- Purpose: to bring a joystick's lever back upright and hold it there within 0.3°.
- Datum: the flat seat on the housing, 15 mm above the lever's pivot.
- The seat has a square opening, 23.7 mm wide, whose corners reach 14.5 mm from the axis.
- The part slides on a ground 11.97 mm shaft that tilts 20° on two axes.
- A coil spring, 19.8 mm outside and 16.8 inside, presses down on it 5 mm above the seat: 25 N upright, about 35 N at 20°.
- The spring's upper stop begins 31 mm above the seat. On a full diagonal this part climbs 10 mm toward it.
- Leaving centre must take about 0.4 Nm at the pivot.
- Greased, 0 to 45 °C, four million strokes, 4,000 pieces a year.

The foot's rim sets the force to leave centre: 25 N × 16 mm = 0.4 Nm, so the foot is 32 mm across. That also keeps the rim outside the corners of the opening. Only a ring from 28 to 32 mm touches the seat.

Acetal slides well on ground steel and can be moulded in one piece. A moulded bore needs draft, though, and draft would let the lever lean, so the bore is reamed straight to 12.03 mm. With 0.06 mm of play over 19.8 mm the lever is held within 0.17° at 20 °C. At 0 °C the acetal shrinks and about 0.036 mm is left, so it doesn't seize. At 45 °C the play grows to about 0.09 mm, or 0.26°. A 12.05 mm bore would have about 0.11 mm there and let the lever lean 0.32°, which misses the 0.3° allowed.

The sleeve is 16.4 mm across and guides the spring from inside. Its top is 20 mm above the seat, which leaves just under 1 mm to the stop on a full diagonal. The foot is hollowed from below, so that its wall stays close to the sleeve's 2.2 mm.

CAD program (FreeCAD, mm):

```python
"""Centring cone."""

import FreeCAD as App
import Part
from FreeCAD import Vector

CONE_R = 16
CONE_FOOT = 5
CONE_H = 20
CONE_BORE = 12.03  # reamed; holds the lever within 0.3 degrees up to 45 °C
SLEEVE_D = 16.4
moulded = False

sleeve, bore = SLEEVE_D / 2, CONE_BORE / 2
top, bottom = (bore - 0.35, bore - 0.15) if moulded else (bore, bore)

points = [
    (CONE_R - 2, 0), (CONE_R, 0), (CONE_R - 0.1, 3), (CONE_R - 4, CONE_FOOT),
    (sleeve, CONE_FOOT), (sleeve - 0.3, CONE_H), (top, CONE_H),
    (bottom, 0.2), (sleeve - 0.2, 0.2), (sleeve, 2.3), (CONE_R - 4.5, 2.3),
]
profile = Part.makePolygon([Vector(x, 0, z) for x, z in points + points[:1]])
result = Part.Face(profile).revolve(Vector(0, 0, 0), Vector(0, 0, 1), 360)

Part.show(result)
```
